- Joins two folding propeller blades to a small drone's motor.
- Datum: the rotor's axis on the motor's flat top, 27.5 mm across.
- Motor: a 4 mm pilot stands 2.5 mm high; M2 threads at (0, ±6), for M2 × 6 screws with heads 4 mm across and 1.6 mm high.
- Blades: pivots at (±9.5, 0), root discs 12 mm across and 2.6 mm thick. Each turns on a shoulder screw with 3.5 mm of M3 thread and needs a flat seat.
- Speed up to 6,700 rpm. A blade of 5.4 g, with its centre 66 mm out, then pulls with 175 N.
- Thrust 7.2 N, torque 0.115 N m.
- 16,000 a year, flown in rain.

The blades pull outward in opposite directions, so the piece is mainly a short tie bar with good threads. Plastic threads would creep under a load that comes with every flight. Die-cast A380 suits the number; the holes are drilled after casting.

The outline is a bar 11 mm wide with round ends about the pivots, joined to a disc of 9.5 mm radius that carries the motor screws. At a pivot 11 - 3 = 8 mm of width by 4 mm of height remain: 175 / 32 = 5.5 MPa of tension. The pull acts halfway up the root discs, 2 + 1.3 = 3.3 mm above the bar's mid-height, so it also bends the bar: 175 × 3.3 / (8 × 4² / 6) = 27 MPa. Together that is 33 MPa, about a fifth of A380's yield strength of 160 MPa.

The height of 4 mm takes the full 3.5 mm of thread. The M2 heads sink 1.6 mm, flush with the top, which leaves 3.6 mm of screw in the motor. A 4.1 mm bore centres the adapter on the pilot. The sides have 1.5° of draft.

CAD program (build123d, mm):

```python
"""Blade adapter."""

import math
from build123d import *

SIDES = (1, -1)
CUT = Mode.SUBTRACT
CLEAR = {2: 2.4, 2.2: 2.6, 2.5: 2.9, 2.9: 3.4, 3: 3.4, 3.5: 4.5, 4: 4.5, 5: 5.5}
HALVES = [Rot(0, 0, 0), Rot(0, 0, 180)]  # one for each blade
ADAPTER_T = 4
BLADE_PIVOT = 9.5
ADAPTER_SCREWS = [Pos(0, s * 6, ADAPTER_T - 1.6) for s in SIDES]
BLADES = [h * Pos(BLADE_PIVOT, 0, ADAPTER_T) for h in HALVES]


def peg(d, z0, z1, draft=0.0, mode=Mode.ADD):
    """A round boss or hole at the current places: d across at z0, narrowing toward z1 by draft degrees."""
    way = Plane((0, 0, z0), z_dir=(0, 0, math.copysign(1, z1 - z0)))
    tip = d / 2 - abs(z1 - z0) * math.tan(math.radians(draft))
    add(Solid.make_cone(d / 2, tip, abs(z1 - z0), way) if draft else Solid.make_cylinder(d / 2, abs(z1 - z0), way), mode=mode)


def holes(places, d, deep, above=0.0, draft=0.0):
    """A hole under each screw place."""
    with Locations(*places):
        peg(d, above, -deep, draft, CUT)


with BuildPart() as adapter:
    with BuildSketch():
        SlotCenterToCenter(2 * BLADE_PIVOT, 11)
        Circle(9.5)
    extrude(amount=ADAPTER_T, taper=1.5)
    holes(BLADES, 3, ADAPTER_T)
    holes(ADAPTER_SCREWS, CLEAR[2], ADAPTER_T)
    holes(ADAPTER_SCREWS, 4.4, 0, 2)
    holes([Pos(0, 0, ADAPTER_T)], 4.1, ADAPTER_T)  # pilot on the motor's shaft

result = adapter.part
```
